This cap closes the spring room of a pump's flow regulator, which holds oil at up to 250 bar, and carries an M8 screw that sets the spring from outside. All distances are from the port's face: the port is M16 x 1.5, threaded 14 mm deep, with a 17.8 mm sealing cone for an O-ring of 13.3 x 2.2 mm; inside, a 12 mm spring seat must be stopped at 13 mm; outside, the 9.2 mm spring ends at 4 mm on a sealed plunger, 9.9 mm across, whose back stands at 9.5 mm and needs 2.5 mm more, and whose 4 mm pin meets the screw's tip at 15 mm, where the screw may go only 1 mm further in. A neighbouring cap leaves 12.5 mm from the axis, weather reaches the outside, and 3,000 are needed a year.

The oil pushes the cap out with 25 MPa × 249 mm² = 6.2 kN. The weakest section is the O-ring's neck, 13.8 mm outside and 10 inside: 71 mm², so 88 MPa. Tightened to 40 N m, the thread pulls with about 12.5 kN and keeps the cap seated, at 176 MPa in the neck.

I turn it from 19 mm hexagon bar in 11SMnPb30, with the corners taken down to 21 mm, inside the room allowed, and paint it. The 10 mm bore guides plunger and spring, and its floor lies 12 mm outside the port's face, where the plunger's back stops. Beyond it a 4.2 mm hole passes the pin, and a step at 14 mm stops the screw. A 1.5 mm vent lets air out behind the plunger.

The nose ends 13 mm inside and stops the spring seat. A slot across it, 3 mm wide and 1 deep, lets oil under the seat while it rests there. The bore's mouth is tapered over 3 mm to lead the plunger's O-ring in.

The part in OpenSCAD (millimetres):

```openscad
// Margin cap.

$fn = 96;
eps = 0.01;

// M16 port
PORT_D = 16;
PORT_STUD = 13;
PORT_NECK = 13.8;
PORT_NECK_L = 3;

PORT_PITCH = 9.5;
SPOOL_LAP = 1;

// Margin stage
FLATS = 19;
ROUND = 21;
LENGTH = 28;
BORE = 10;

SEAT_Z = 24.5;
SPOOL_TRAVEL = 2 * SPOOL_LAP;
VENT_D = 1.5;
ADJUSTER_D = 8;
ADJUSTER_PITCH = 1.25;
ADJUSTER_STOP = 14;
CAP_WALL = 16;
PLUNGER_PIN = 4;
NOSE_SLOT = [3, 1];  // lets oil under the spring seat while this lies on the nose

nose = SEAT_Z - PORT_PITCH - SPOOL_TRAVEL;

// Tapping drill diameter, to one decimal
function tapped_d(d, pitch) = round((d - pitch) * 10) / 10;

module cap_profile() {
    r = ROUND / 2;
    end = -LENGTH;
    neck = PORT_NECK / 2;
    thread = PORT_D / 2;
    polygon([
        [0, nose],
        [neck, nose],
        [thread, PORT_STUD - thread + neck],
        [thread, PORT_NECK_L],
        [neck, PORT_NECK_L],
        [neck, 0],
        [r, 0],
        [r, end + 0.8],
        [r - 0.8, end],
        [0, end]
    ]);
}

module adjuster_hole() {
    depth = ADJUSTER_STOP - 2;
    translate([0, 0, -LENGTH - eps]) {
        cylinder(d = ADJUSTER_D, h = depth + eps);
        cylinder(d = tapped_d(ADJUSTER_D, ADJUSTER_PITCH), h = depth + 1.6 * ADJUSTER_PITCH + eps);
        cylinder(d = PLUNGER_PIN + 0.2, h = CAP_WALL + 2 * eps);
    }
}

// Lets the air out from behind the plunger
module cap_vent() {
    translate([0, 0, CAP_WALL + 1 - LENGTH])
        rotate([-90, 0, 0])
            cylinder(d = VENT_D, h = FLATS / 2 + eps);
}

// The plunger's bore; its mouth leads the plunger's O-ring in, past the slot
module cap_bore() {
    r = BORE / 2;
    rotate_extrude()
        polygon([
            [0, CAP_WALL - LENGTH],
            [r, CAP_WALL - LENGTH],
            [r, nose - 3],
            [r + 0.5, nose],
            [r + 0.5, nose + 1],
            [0, nose + 1]
        ]);
}

difference() {
    intersection() {
        rotate_extrude() cap_profile();
        linear_extrude(height = 100, center = true)
            circle(r = FLATS / 2 / cos(30), $fn = 6);
    }
    cap_bore();
    adjuster_hole();
    cap_vent();
    translate([-ROUND / 2, -NOSE_SLOT[0] / 2, nose - NOSE_SLOT[1]])
        cube([ROUND, NOSE_SLOT[0], 5]);
}
```
